- Takes the drive of three planet gears to a gearbox's output. 10,000 needed a year.
- Datum: z = 0, where the planets' front washers run; +z toward the output.
- Pins: 4 mm needle rollers, 19.8 long, on radius 16.2 at 0°, 120° and 240°. Their last 2 mm sit in a plate at z = -13.2, which three M3 x 8 screws hold at 60°, 180° and 300° on the same radius; it is 3 mm thick.
- Planets: 12 mm across the tips. A 22.8 mm sun gear comes in along the axis to z = -1. Ring-gear tips: 42.2 mm bore.
- Two bearings of 10 mm bore between z = 7 and 27, then a 1 mm shim and a DIN 471 10 x 1 circlip.
- Customer's hub: 10 mm bore, 4 x 4 x 18 key; shaft end at z = 51.9.
- Loads: 25 N m, so 514 N a pin; 200 N across at z = 40.4; 100 N inward.
- Pin positions must stay true to the bearing axis.

A joint between disc and shaft would have to carry 25 N m, so they are one piece. Turned from bar, 94% of the steel along the shaft would become chips; an upset-forged blank avoids that. The 42CrMo4 is tempered to 30 HRC before cutting and never heated again, so the pin holes stay true to the journal. Both are cut from the same centre holes.

The disc is 41 mm across and 6 thick. Three 19 mm windows clear the planets and leave posts 13.2 long for the plate's M3 threads. A 24 mm bore clears the sun. Pin holes are 3.97 mm, a press fit, blind with 2 mm vents.

The bearing journal is ground to 10.004 mm; the hub's part is 9.992 mm, so bearings and hub slide over it. The keyway is 2.5 deep and leaves a 7.5 mm core: 300 MPa in shear at 25 N m, below yield at about 430.

The part in OpenSCAD (millimetres):

```openscad
// Carrier shaft. z = 0 on the face that the planets run against; three posts reach back between them.

$fn = 96;
eps = 0.01;

SEAT = 0.004;
SNUG = 0.008;  // play of the shaft in the customer's hub
LEAD_IN = 0.4;  // chamfer on the outer edges of disc and posts
PIN_LEAD_IN = 0.3;  // chamfer at the mouths of the pin holes
M3 = 3;
M3_CORE = 2.5;
PILOT_H = 1.6;
INPUT_FLANGE_T = 5.5;
OUTPUT_FLANGE_T = 7.5;
BARREL_L = 34;
SHAFT_D = 10;
SHAFT_OUT = 26.5;
SHAFT_CHAMFER = 0.8;
// on +x; this series takes a 4 x 4 x 18 key of form A, and hubs with a 4 mm keyway
KEYWAY_W = 4;
KEYWAY_L = 18;
KEYWAY_DEPTH = 2.5;
KEYWAY_END = 2.5;
MODULE = 0.6;
SUN_TEETH = 36;
PLANET_TEETH = 18;
PLANETS = 3;
PLANET_R = MODULE * (SUN_TEETH + PLANET_TEETH) / 2;
PLANET_W = 12;
// a needle roller, 0 to 0.01 under size
PIN_D = 4;
PIN_L = 19.8;
PIN_GRIP = 0.03;
// the pins are shut in between the floors of their holes
PIN_IN_PLATE = 2;
PIN_ROOM = 0.3;
PIN_VENT_D = 2;
THRUST_WASHER = [PIN_D + 0.06, 8, 0.5];
CARRIER_D = 41;
CARRIER_T = 6;
CARRIER_BORE = 24;
WINDOW_W = 19;
POST_ROOT_R = 0.5;
PLANET_FLOAT = 0.2;
POST_L = PLANET_W + 2 * THRUST_WASHER[2] + PLANET_FLOAT;
PIN_IN_CARRIER = PIN_L - POST_L - PIN_IN_PLATE;
COLLAR_D = 14;
COLLAR_L = 1;
// DIN 509 E 0.6 x 0.3, at the collar
UNDERCUT_R = 0.6;
UNDERCUT_DEPTH = 0.3;
UNDERCUT_L = 2.5;
UNDERCUT_RAMP = 15;
CENTRE_D = 2.5;  // centre holes in the shaft ends
OUTPUT_BEARING = [SHAFT_D, 26, 8];  // 6000-2RS C3; the rear outer ring is pressed, the front one slides
SHOULDER_L = 4;
PRELOAD = 0.03;  // about 90 N, back to back: 200 N across the shaft then moves the planets by 0.011
OUTPUT_SHIM = [SHAFT_D + 0.06, 16, 1];  // picked so that the circlip is tight
// DIN 471 10 x 1
CIRCLIP_T = 1;
CIRCLIP_GROOVE_D = 9.6;
CIRCLIP_GROOVE_W = 1.1;
THREAD_DEPTH = 7;
CORE_DEPTH = 9;
X_BARREL = INPUT_FLANGE_T;
X_OUTPUT_FLANGE = X_BARREL + BARREL_L;
X_OUTPUT_FACE = X_OUTPUT_FLANGE + OUTPUT_FLANGE_T;
X_PILOT_FACE = X_OUTPUT_FACE + PILOT_H;
X_TIP = X_OUTPUT_FACE + SHAFT_OUT;
BEARING_SPAN = 2 * OUTPUT_BEARING[2] + SHOULDER_L;
X_HUB = X_PILOT_FACE - BEARING_SPAN;
X_SHIM = X_PILOT_FACE - PRELOAD;
X_CARRIER = X_HUB - COLLAR_L - CARRIER_T;
JOURNAL_FROM = CARRIER_T + COLLAR_L;
GROOVE_FROM = X_SHIM - X_CARRIER + OUTPUT_SHIM[2] + CIRCLIP_T - CIRCLIP_GROOVE_W;
SHAFT_END = X_TIP - X_CARRIER;
KEYWAY_AT = SHAFT_END - KEYWAY_END - KEYWAY_L / 2;

PLANET_ANGLES = [for (k = [0 : PLANETS - 1]) 360 / PLANETS * k];

function lean(angle, length) = length * tan(angle);

// Points of a quarter circle or less, from one angle to the other.
function arc(x, y, radius, from, to, steps = 12) =
    [for (i = [0 : steps])
        let (a = from + (to - from) * i / steps)
        [x + radius * cos(a), y + radius * sin(a)]];

// A blind M3 hole that runs from z = 0 toward +z.
module tapped_hole() {
    translate([0, 0, -eps])
        cylinder(d = M3, h = THREAD_DEPTH + eps);
    cylinder(d = M3_CORE, h = CORE_DEPTH);
}

// A blind reamed hole with its lead-in, from z = 0 toward +z.
module pin_hole(d, depth) {
    r = d / 2;
    c = PIN_LEAD_IN;
    rotate_extrude()
        polygon([[0, -eps], [r + c, -eps], [r + c, 0], [r, c], [r, depth], [0, depth]]);
}

// The room for one planet, on +x.
module window() {
    rotate([90, 0, 90])
        linear_extrude(CARRIER_D)
            hull() {
                for (side = [-1, 1])
                    translate([side * (WINDOW_W / 2 - POST_ROOT_R), -POST_ROOT_R])
                        circle(POST_ROOT_R);
                translate([-WINDOW_W / 2, -POST_L - eps])
                    square([WINDOW_W, eps]);
            }
}

module keyway() {
    translate([SHAFT_D / 2 - KEYWAY_DEPTH, 0, KEYWAY_AT])
        rotate([90, 0, 90])
            linear_extrude(KEYWAY_W)
                hull()
                    for (side = [-1, 1])
                        translate([0, side * (KEYWAY_L - KEYWAY_W) / 2])
                            circle(d = KEYWAY_W);
}

// 42CrMo4, tempered to 30 HRC before the first cut and not heated again; pin holes and journal are both cut true to the centre holes
r = CARRIER_D / 2;
collar = COLLAR_D / 2;
journal = (SHAFT_D + SEAT) / 2;
shaft = (SHAFT_D - SNUG) / 2;
groove = CIRCLIP_GROOVE_D / 2;
c = LEAD_IN;
groove_to = GROOVE_FROM + CIRCLIP_GROOVE_W;
neck = SHAFT_D / 2 - UNDERCUT_DEPTH;
neck_to = JOURNAL_FROM + UNDERCUT_L;

module blank() {
    rotate_extrude()
        polygon(concat(
            [[CARRIER_BORE / 2, -POST_L], [r - c, -POST_L], [r, c - POST_L],
             [r, CARRIER_T - c], [r - c, CARRIER_T],
             [collar, CARRIER_T], [collar, JOURNAL_FROM]],
            arc(neck + UNDERCUT_R, JOURNAL_FROM + UNDERCUT_R, UNDERCUT_R, 270, 180),
            [[neck, neck_to - lean(90 - UNDERCUT_RAMP, UNDERCUT_DEPTH)],
             [journal, neck_to], [journal, GROOVE_FROM],
             [groove, GROOVE_FROM], [groove, groove_to], [shaft, groove_to],
             [shaft, SHAFT_END - SHAFT_CHAMFER], [shaft - SHAFT_CHAMFER, SHAFT_END],
             [CENTRE_D / 2, SHAFT_END], [0, SHAFT_END - lean(60, CENTRE_D / 2)],
             [0, lean(60, CENTRE_D / 2)], [CENTRE_D / 2, 0]],
            arc(CARRIER_BORE / 2 - POST_ROOT_R, -POST_ROOT_R, POST_ROOT_R, 90, 0)
        ));
}

difference() {
    blank();
    for (a = PLANET_ANGLES) {
        rotate([0, 0, a]) {
            window();
            translate([PLANET_R, 0, 0]) {
                cylinder(d = PIN_VENT_D, h = CARRIER_T + eps);
                pin_hole(PIN_D - PIN_GRIP, PIN_IN_CARRIER + PIN_ROOM);
            }
        }
        rotate([0, 0, a + 180 / PLANETS])
            translate([PLANET_R, 0, -POST_L])
                tapped_hole();
    }
    keyway();
}
```
